A model truck's rear sway bar is a straight 2 mm spring wire lying across the roll cage. At each end this part joins the wire to a lever and turns in the cage. Distances are outward from the truck's centre line.

- The wire's end is hammered flat, 3.92 x 0.8 mm, from 61 to 67 mm.
- The cage has a plain 7.3 mm hole from 63 to 73 mm.
- The lever lies from 78 to 84 mm and has a hexagonal hole, 5.65 mm across flats. It goes on last, from outside, and must come off again.
- The part carries 0.43 N m, both ways, and swings with every bump.
- The wire has no other fixing, so the two hubs must keep it in place.
- Dust and mud reach it; nobody will grease it.
- 10,000 a year, alike left and right.

The hub is pushed through the cage from inside. A 9 mm flange stops it there, so with one hub at each end the wire can't wander.

The wire's flat end presses into a slot 0.74 mm wide, slightly tighter than the 0.8 mm wire, so there is no play in the bar. At 0.43 N m the peak pressure is 6 × 430 / (3.92² × 6) = 28 MPa. Glass-filled nylon takes that, and it runs in the cage's hole without grease.

The journal is about 7 mm thick and slightly tapered, for the mould. Beyond it a 6.6 mm neck reaches to the lever, and then a hexagon, 5.6 mm across flats, turns it. The hexagon is 5.9 mm long against the lever's 6 mm, so a screw and washer in the end clamp the lever and not the hub. A 2 mm hole down the middle takes this M2.5 screw. The washer is a wide one, 8 mm across and 0.8 mm thick, and overlaps the flats of the lever's hole by 1.2 mm a side: the screw's 4.75 mm head alone would slip through the hole, and a standard 6 mm washer would overlap the flats by less than 0.2 mm. Neck and hexagon both pass through the cage's hole.

CAD program (CadQuery, mm):

```python
"""Sway hub. z runs outward from its flange; z = 0 is 63 mm from the truck's centre line. The torsion bar's flat end is pressed into it, and is captive between the two hubs."""

from math import sqrt
import cadquery as cq

HUB_Y = (63, 73)
LEVER_Y = 81
LEVER_T = 6

LEVER_HEX = 5.6
TORSION_D = 2
FLAT_W, FLAT_T = 1.96 * TORSION_D, 0.4 * TORSION_D

journal, neck = HUB_Y[1] - HUB_Y[0] + 0.2, LEVER_Y - LEVER_T / 2 - HUB_Y[0]

body = (
    cq.Workplane("XZ")
    .polyline([(0, -2), (4.5, -2), (4.5, -0.1), (3.55, -0.1), (3.45, journal), (3.3, neck), (0, neck)])
    .close()
    .revolve(360, (0, 0), (0, 1))
)

lever_hex = (
    cq.Workplane("XY", origin=(0, 0, neck))
    .polygon(6, 2 * LEVER_HEX / sqrt(3))
    .extrude(LEVER_T - 0.1, taper=0.5)
)

# A cored hole that narrows from its mouth, for the M2.5 screw that clamps the lever under an 8 mm washer.
mouth, bottom = neck + LEVER_T, 6.5
pilot = (
    cq.Workplane("XZ")
    .polyline([(0, bottom), (1 - 0.01 * (mouth - bottom), bottom), (1, mouth), (0, mouth)])
    .close()
    .revolve(360, (0, 0), (0, 1))
)

flat = (
    cq.Workplane("XY", origin=(0, 0, -2))
    .rect(FLAT_W, FLAT_T - 0.06)
    .extrude(6)
)

result = body.union(lever_hex).cut(pilot).cut(flat)
```
